Behind each shoulder cover of a robot is a nut that sets the arm's friction. Service staff reach it a few times a year; visitors should never see it. Design the lid.

- Seat: flat and drop-shaped, 30 mm radius round the pivot, narrowing to a 12 mm radius centred 30 mm away. It stands nearly upright with its narrow end down, 13 degrees off square to the pivot.
- The nut is reached through an opening in the seat, centred on the pivot: 27 mm long, 34 mm wide, with 4 mm corners. Its ends run parallel to the pivot.
- Under the seat are two ribs, 14 mm long. Their facing sides are 17 mm to either side of the drop's long axis, and their lower edges lie 8 mm below the seat.
- The nut and the pivot's end come within 0.4 mm of the seat. Between the ribs sits a spring pack 28 mm in diameter.
- It must come off and go back on without visible fixings, and must not rattle.
- 2,000 a year; black against a silver arm.

No visible fixings and occasional removal call for a snap fit, and a snap fit with a shaped lid calls for moulding. ABS, coloured black in the mould, needs no paint.

The lid follows the seat 0.5 mm inside its edge. It is 2.5 mm thick with a rounded rim, and flat underneath over the nut and the pivot's end so that it clears them.

Two legs, 6 mm wide and 1.3 mm thick at the root, reach 11 mm down just inside the ribs and outside the spring pack. Each has a barb of 0.75 mm. To pass the rib it bends 0.55 mm, which strains the root by 1.5 × 1.3 × 0.55/8.9² = 1.4 %. ABS stands that now and then.

The barb's upper face slopes at 45 degrees. It holds the lid to within about 0.1 mm of its seat, so rattle is to be tested, and it lets a firm pull release it again. The barbs are undercuts, so the mould has a slide for each.

The legs don't hold the lid lengthwise: they can travel along the ribs, and alone they would let it slide some 7 mm down its seat. Two lugs underneath, 20 mm wide, 1.5 mm thick and 1 mm deep, stop it at the upper and lower ends of the opening, clear of the nut. The seat faces slightly upward, so the opening's lower end leans in under the lid, by 1 × tan 13° = 0.23 mm over the lug's depth. The lower lug therefore stands 0.6 mm inside its end, and the upper one 0.4 mm. That leaves about 0.4 mm of play either way, which the rattle test must cover too.

The low, rounded rim gives fingers nothing to pull. A notch in the underside of the narrow end, 8 mm wide, 1 mm high and 3 mm deep, lets a plastic blade lift the lid. It opens downward, where it hardly shows.

The model, in build123d:

```python
"""Shoulder cap."""

import math
from build123d import *

Z = Vector(0, 0, 1)
THIN = 2.5
SHOULDER_R = 30
SHOULDER_DROP = 42


def turn(angle, length=1.0):
    """The two components of a length at an angle."""
    return length * math.cos(math.radians(angle)), length * math.sin(math.radians(angle))


CAP_CATCH_Y, CAP_CATCH_DEPTH = 17, 8


def link(big, small, distance, angle=0):
    """A face round two circles: the large one at the origin, the small one at a distance."""
    c, s = turn(math.degrees(math.acos((big - small) / distance)))
    a, b = Vector(big * c, big * s), Vector(distance + small * c, small * s)
    a2, b2 = Vector(a.X, -a.Y), Vector(b.X, -b.Y)
    rim = [Edge.make_three_point_arc(a, (-big, 0), a2), Edge.make_line(a2, b2),
           Edge.make_three_point_arc(b2, (distance + small, 0), b), Edge.make_line(b, a)]
    return Face(Wire(rim)).rotate(Axis.Z, angle)


def teardrop(inset):
    """The outline of the shoulder, with its tip along x."""
    return link(SHOULDER_R - inset, 12 - inset, SHOULDER_DROP - 12)


with BuildPart() as cap:
    extrude(teardrop(0.5), THIN, dir=Z, taper=5)
    fillet(cap.faces().sort_by(Axis.Z)[-1].edges(), 1.8)
    y, z = CAP_CATCH_Y - 0.2, 0.2 - CAP_CATCH_DEPTH
    with BuildSketch(Plane.YZ):  # snap legs
        Polygon((y - 1.3, 0), (y - 1, z - 3.2), (y - 0.4, z - 3.2), (y + 0.75, z - 1.1), (y + 0.75, z - 0.75), (y, z), (y, 0), align=None)
        mirror(about=Plane.YZ)
    extrude(amount=3, both=True)
    with Locations((-12.35, 0, 0), (12.15, 0, 0)):  # lugs inside the upper and lower ends of the opening; the lower end leans in
        Box(1.5, 20, 1, align=(Align.CENTER, Align.CENTER, Align.MAX))
    with Locations((SHOULDER_DROP - 3.5, 0, 0)):  # notch for a blade, 3 mm deep from the lid's edge
        Box(5, 8, 2, align=(Align.MIN, Align.CENTER, Align.CENTER), mode=Mode.SUBTRACT)

result = cap.part
```
